Each finger of our robot hand rolls about its own length together with its three motors. Design the piece that holds them; we need a hundred a year.

It turns in two 17 x 23 x 4 bearings inside a tube of 23 mm bore. Measured from the roll axis, two motors of 10 mm diameter and 41.5 mm length stand at 5.1 mm left and right and 3.6 mm to the back, shafts up. The third, 37 mm long, is 6 mm to the front with its shaft down; its 2 mm shaft drives a pinion just below the carrier, which pushes sideways. All have two M1.6 face threads on a 7 mm circle.

On top, over a 0.8 mm steel plate, sits the knuckle's gear block, with two M1.6 screws at 5.5 mm either side and 3.5 mm to the front, and two 2 mm dowels at 2.6 mm either side and 0.9 mm to the front. A flat ribbon 2.4 mm wide runs down the back. A 30 N knock on the finger reaches it 115 mm above the upper bearing. The roll needs a stop, and a 2 x 2 mm magnet for its sensor, which is on a board below the carrier, 6 mm to the left and 0.2 mm to the back.

Three 10 mm motors nearly fill a 23 mm bore, so no closed wall fits round them. I make a cage: a 22 mm bar of 7075, turned with a 17 mm journal at each end, then milled open so that every motor slides in sideways. What stays between the ends is a pair of posts beside the front motor.

The journals are as far apart as the motors allow, about 47 mm. The knock's 30 N × 115 mm then puts some 74 N on the lower bearing and 104 N on the upper.

The top plate is 4.7 mm thick, with the threads and dowel holes for the gear block and a slot for the ribbon. The foot is thicker under the third motor. A 3.5 mm bore through it takes two plain bushes for the third motor's shaft, since the pinion's side push would otherwise land on the gearhead. A window in the foot passes the ribbon and the motor leads. Next to it is the magnet's seat, and an M1.6 thread in the flank takes the stop screw.

The part in build123d (millimetres):

```python
"""Motor carrier. A cage for three motors between two bearing journals; each motor goes in sideways. The roll motor's shaft runs in two bushes, which carry its pinion's side load. The origin is on the roll axis, 7.8 mm above the carrier's top; +z points up and -y to the front."""

import math
from collections import namedtuple
from build123d import *

COLLAR_H = 7
WORM_MODULE = 0.5
WORM_PD = 5
WHEEL_TEETH = 22
WORM_X, WORM_Y = 3.25, (WORM_PD + WORM_MODULE * WHEEL_TEETH) / 2
THRUST_T = 0.8
LINED_BUSH = (2, 3.5, 3)  # ISO 3547, steel lined with PTFE; two of them stand over the roll motor's pinion
PIN_MAGNET = (2, 2)
ROLL_SENSOR = (-6, 0.2)  # on the module board, under a magnet in the carrier's foot
BLOCK_SCREW = (5.5, -3.5, 1)  # seat of the head
BLOCK_DOWEL = (2.6, -0.9)
SPUR_MODULE = 0.3
PINION_TEETH = 16
RING_TEETH = 56
PINION_W = 2.5
BEND_MOTOR_X = 5.1
BEND_MOTOR_Y = WORM_Y - math.sqrt((SPUR_MODULE * PINION_TEETH) ** 2 - (BEND_MOTOR_X - WORM_X) ** 2)
ROLL_MOTOR_Y = -SPUR_MODULE * (RING_TEETH - PINION_TEETH) / 2
MOTOR_D, MOTOR_SHAFT, MOTOR_BOSS_D, MOTOR_SCREW_R = 10, (2, 10), 4, 3.5
BEND_MOTOR_L = (16.5, 25)
MOTOR_SCREW_HEAD, MOTOR_SCREW_GRIP, BEND_SCREW_L, ROLL_SCREW_L = (2.4, 0.5), 2.5, 6, 8  # JCIS 10-70; a larger head would meet the roll bearing
ROLL_BEARING = (17, 23, 4)  # 6703ZZ
CARRIER_D, CARRIER_PLATE, CAGE_L, ROLL_PLAY = 22, 4.7, sum(BEND_MOTOR_L) + 0.3, 0.15
CARRIER_TOP = -COLLAR_H - THRUST_T
CAGE_TOP = CARRIER_TOP - CARRIER_PLATE
CAGE_FOOT = CAGE_TOP - CAGE_L
CARRIER_FOOT = CAGE_FOOT - ROLL_PLAY - ROLL_BEARING[2]
CAGE_BACK, CAGE_SLOT_HALF, CAGE_RELIEF_R = -2.35, 5.15, 1.6
TOP_BEARING_Z = CARRIER_TOP - ROLL_BEARING[2]
FLEX_SLOT = (2.9, 3)
FLEX_BACK = 7.7
FOOT_WINDOW_HALF = 4.3  # the ribbon's tail and the motors' plug pass here, and their slack lies in it
ROLL_PINION_Z = CARRIER_FOOT - 0.2 - PINION_W
ROLL_FACE = ROLL_PINION_Z + MOTOR_SHAFT[1]
ROLL_BOSS_NOTCH = (2.3, 1.2)  # half width and depth
STOP_ANGLE = -28
STOP_Z = -17
STOP_SEAT_R = 10.8
BEND_MOTOR_TURN = math.degrees(math.atan2(BEND_MOTOR_Y, BEND_MOTOR_X))
MOTOR_PLACES = [Pos(-BEND_MOTOR_X, BEND_MOTOR_Y, CAGE_TOP) * Rot(0, 0, 180 - BEND_MOTOR_TURN), Pos(BEND_MOTOR_X, BEND_MOTOR_Y, CAGE_TOP) * Rot(0, 0, BEND_MOTOR_TURN),
                Pos(0, ROLL_MOTOR_Y, ROLL_FACE) * Rot(0, 0, -90) * Rot(180, 0, 0)]  # left, right, roll; +x points outward
Z = Vector(0, 0, 1)
SIDES = (-1, 1)


def point(place, *at):
    return (place * Pos(*at)).position


def heading(place, way):
    return (place * Pos(way)).position - place.position


def polar(radius, angle):
    return radius * math.cos(math.radians(angle)), radius * math.sin(math.radians(angle))


def facing(at, way):
    """A place whose +z points along way."""
    return Location(Plane(origin=at, z_dir=way))


def front(y):
    """The plane at y, sketched in x and z as seen from the front; it extrudes toward -y."""
    return Plane.XZ.offset(-y)


PITCH = {1.6: 0.35, 2: 0.4, 2.5: 0.45, 3: 0.5, 5: 0.8, 16: 1.5}
Bore = namedtuple("Bore", "kind at way d depth through lead", defaults=(False, 0))


def radial(kind, radius, angle, z, d, depth, through=False):
    return Bore(kind, (*polar(radius, angle), z), Vector(*polar(-1, angle)), d, depth, through)


def tap_drill(bore):
    """Diameter and depth of the hole under a thread."""
    return round(bore.d - PITCH[bore.d], 2), bore.depth + (0 if bore.through else 2 * PITCH[bore.d])


def bore_solid(bore):
    r, depth = bore.d / 2, bore.depth
    if bore.kind == "sink":
        side = [(r, 0), (r, depth), (0, depth + r)] if depth else [(r, 0), (0, r)]
    else:
        side = [(r + bore.lead, 0), (r, bore.lead), (r, depth)] if bore.lead else [(r, 0), (r, depth)]
        if bore.kind == "tap" and not bore.through:
            core, depth = tap_drill(bore)
            r = core / 2
            side += [(r, bore.depth), (r, depth)]
        side.append((0, depth + (0.6 * r if bore.kind in ("drill", "tap") and not bore.through else 0)))
    return facing(bore.at, bore.way) * Solid.revolve(Face(Wire.make_polygon([(0, 0, 0), *((x, 0, z) for x, z in side)])), 360, Axis.Z)


def drill(bores):
    """Cuts the holes into the part that is being built."""
    for bore in bores:
        add(bore_solid(bore), mode=Mode.SUBTRACT)


def turned(profile):
    """A solid of revolution about z through (radius, z) corners."""
    with BuildPart() as body:
        with BuildSketch(Plane.XZ):
            Polygon(*profile, align=None)
        revolve(axis=Axis.Z)
    return body.part


def rounded_outline(corners):
    """A polygon through (x, y, radius) corners."""
    with BuildSketch() as outline:
        with BuildLine():
            Polyline(*(c[:2] for c in corners), close=True)
        make_face()
        for x, y, radius in corners:
            if radius:
                fillet(outline.vertices().sort_by_distance((x, y, 0))[0], radius)
    face = outline.face()
    return Sketch([face if face.normal_at().Z > 0 else -face])


def window(x0, x1, y0, y1, radius=0):
    return rounded_outline([(x0, y0, radius), (x1, y0, radius), (x1, y1, radius), (x0, y1, radius)])


def flex_slot():
    return window(-FLEX_SLOT[0] / 2, FLEX_SLOT[0] / 2, FLEX_SLOT[1], FLEX_BACK, 1.05)


def carrier_profile():
    r, journal, shoulder = CARRIER_D / 2, ROLL_BEARING[0] / 2, ROLL_BEARING[0] / 2 + 1
    return [(0, CARRIER_FOOT), (journal - 0.3, CARRIER_FOOT), (journal, CARRIER_FOOT + 0.3), (journal, CAGE_FOOT), (shoulder, CAGE_FOOT), (r, CAGE_FOOT + 0.35), (r, STOP_Z - 3), (STOP_SEAT_R, STOP_Z - 2.5),
            (STOP_SEAT_R, TOP_BEARING_Z - 0.2), (shoulder, TOP_BEARING_Z), (journal, TOP_BEARING_Z), (journal, CARRIER_TOP - 0.3), (journal - 0.3, CARRIER_TOP), (0, CARRIER_TOP)]


MOTOR_SCREW_SEATS = [motor * Pos(0, 0, length - MOTOR_SCREW_GRIP) for motor, length in zip(MOTOR_PLACES, (BEND_SCREW_L, BEND_SCREW_L, ROLL_SCREW_L))]
ROLL_BUSH_BORE = Bore("ream", (0, ROLL_MOTOR_Y, CARRIER_FOOT), Z, LINED_BUSH[1], ROLL_FACE - ROLL_BOSS_NOTCH[1] - CARRIER_FOOT, True, 0.15)
CARRIER_BORES = [
    *(Bore("drill", point(seat, 0, s * MOTOR_SCREW_R, 0), heading(seat, -Z), 1.7, (seat.position - motor.position).length, True) for motor, seat in zip(MOTOR_PLACES, MOTOR_SCREW_SEATS) for s in SIDES),
    *(Bore("tap", (s * BLOCK_SCREW[0], BLOCK_SCREW[1], CARRIER_TOP), -Z, 1.6, CARRIER_PLATE + 0.4, True) for s in SIDES),
    *(Bore("ream", (s * BLOCK_DOWEL[0], BLOCK_DOWEL[1], CARRIER_TOP), -Z, 2, 3.6, lead=0.2) for s in SIDES),
    Bore("flat", (*ROLL_SENSOR, CARRIER_FOOT), Z, PIN_MAGNET[0] + 0.05, PIN_MAGNET[1]),
    radial("tap", STOP_SEAT_R, STOP_ANGLE, STOP_Z, 1.6, 3.1)]

head, (notch_half, notch_depth) = MOTOR_SCREW_HEAD[0] / 2 + 0.1, ROLL_BOSS_NOTCH
with BuildPart() as carrier:
    add(turned(carrier_profile()))
    extrude(front(CAGE_BACK) * window(-CARRIER_D, CARRIER_D, CAGE_FOOT, CAGE_TOP), -CARRIER_D, mode=Mode.SUBTRACT)
    with BuildSketch(front(CAGE_BACK)):
        add(window(-CAGE_SLOT_HALF, CAGE_SLOT_HALF, ROLL_FACE, CAGE_TOP))
        with Locations(*((s * CAGE_SLOT_HALF, z) for s in SIDES for z in (ROLL_FACE + CAGE_RELIEF_R, CAGE_TOP - CAGE_RELIEF_R))):
            Circle(CAGE_RELIEF_R)
        add(window(-notch_half, notch_half, ROLL_FACE - notch_depth, CAGE_TOP, 1.05))
    extrude(amount=CARRIER_D, mode=Mode.SUBTRACT)
    for motor, width in zip(MOTOR_PLACES, (MOTOR_BOSS_D + 0.1, MOTOR_BOSS_D + 0.1, MOTOR_SHAFT[0] + 0.2)):  # ways in for the bosses and the roll shaft
        with BuildSketch(Plane(motor)):
            SlotCenterPoint((MOTOR_D / 2, 0), (0, 0), width)
        extrude(amount=MOTOR_SHAFT[1], mode=Mode.SUBTRACT)
    for seat in MOTOR_SCREW_SEATS[:2]:  # rooms of the screws' heads
        extrude(Plane(seat) * window(-head, MOTOR_D, -MOTOR_SCREW_R - head, MOTOR_SCREW_R + head, head), CARRIER_PLATE, mode=Mode.SUBTRACT)
    with BuildSketch(Plane(MOTOR_SCREW_SEATS[2])):
        with Locations(*((0, s * MOTOR_SCREW_R) for s in SIDES)):
            SlotCenterPoint((MOTOR_D / 2, 0), (0, 0), 2 * head)
    extrude(amount=CARRIER_PLATE, mode=Mode.SUBTRACT)
    extrude(Pos(0, 0, CAGE_TOP) * flex_slot(), CARRIER_PLATE, mode=Mode.SUBTRACT)
    extrude(Pos(0, 0, CARRIER_FOOT) * rounded_outline([(s * FOOT_WINDOW_HALF, y, r) for s in SIDES for y, r in ((CAGE_BACK + 0.3, 1.6), (FLEX_BACK, 4))[::s]]), CAGE_FOOT - CARRIER_FOOT, mode=Mode.SUBTRACT)
    drill([ROLL_BUSH_BORE, *CARRIER_BORES])

result = carrier.part
```
